- Two of these keep a floating brake caliper from turning with its disc, while it slides freely along them as the linings wear.
- Datum: the inner face of a 4.8 mm steel side plate, which has a 9 mm hole for an M8 screw from outside. The part stands square to it.
- Caliper: two steel plates 4.8 thick with 10.4 mm holes. They lie between 34.0 and 59.5 mm from the datum and drift by up to 2 mm either way.
- Load: the brake slips at 13.8 N m with its linings at a radius of 43 mm. One post may have to take the whole reaction, square to its axis.
- Nuts and springs beside it leave a radius of 10 mm.
- Dry; no grease is allowed near the linings. 600 a year.

13.8 N m at 43 mm is 321 N, acting midway between the caliper's plates, 46.7 mm from the side plate. The post is a cantilever, so I make it thick where the moment is large and thin only where the caliper slides.

The body is 15.9 in diameter and 30 long, which stops 4 mm short of the caliper and leaves it room to drift. From there a 10 mm stem runs to 64, past the outer plate by 4.5. At the step the stem bears 321 x 16.7 = 5.4 N m, or 55 MPa.

At the base, 15 N m on a shoulder of nearly 8 mm radius asks about 2 kN of the M8 screw, well within its preload. The thread is 15 deep.

It is made from free-cutting bright bar, tapped at one end and turned down at the other, and zinc plated, since it runs without grease. The stem's end has a 1 mm chamfer to lead the plates on.

The part in build123d (millimetres):

```python
"""Brake post."""

import math
from build123d import *

def tan(degrees):
    return math.tan(math.radians(degrees))


PITCH = {5: 0.8, 6: 1, 8: 1.25, 10: 1.5, 12: 1.75}  # ISO metric coarse
CORE = {5: 4.2, 6: 5, 8: 6.8, 10: 8.5, 12: 10.2}  # tap drills
STEM_D = 10
BRAKE_POST_D, BRAKE_POST_BODY, BRAKE_POST_L, BRAKE_THREAD = 15.875, 30, 64, 15


def turned(*corners):
    """Half the section of a round piece about z, through (diameter, z) corners; a third number chamfers that corner."""
    with BuildSketch(Plane.XZ) as sketch:
        Polygon(*[(corner[0] / 2, corner[1]) for corner in corners], align=None)
        for corner in corners:
            if len(corner) > 2:
                chamfer(sketch.vertices().sort_by_distance((corner[0] / 2, corner[1], 0))[0], corner[2])
    return sketch.sketch


def drill_depth(size, depth):
    """How deep a blind tapped hole is drilled."""
    return depth + 3 * PITCH[size]


def tapped(size, depth):
    """A blind tapped hole from z = 0 downward, with the drill's point."""
    floor = -drill_depth(size, depth)
    with BuildPart() as hole:
        revolve(turned((0, 0), (size, 0), (size, -depth), (CORE[size], -depth), (CORE[size], floor), (0, floor - CORE[size] / 2 / tan(59))))
    return hole.part


with BuildPart() as post:
    revolve(turned((0, 0), (BRAKE_POST_D, 0, 0.5), (BRAKE_POST_D, BRAKE_POST_BODY, 0.5), (STEM_D, BRAKE_POST_BODY), (STEM_D, BRAKE_POST_L, 1), (0, BRAKE_POST_L)))
    add(tapped(8, BRAKE_THREAD), rotation=(180, 0, 0), mode=Mode.SUBTRACT)

result = post.part
```
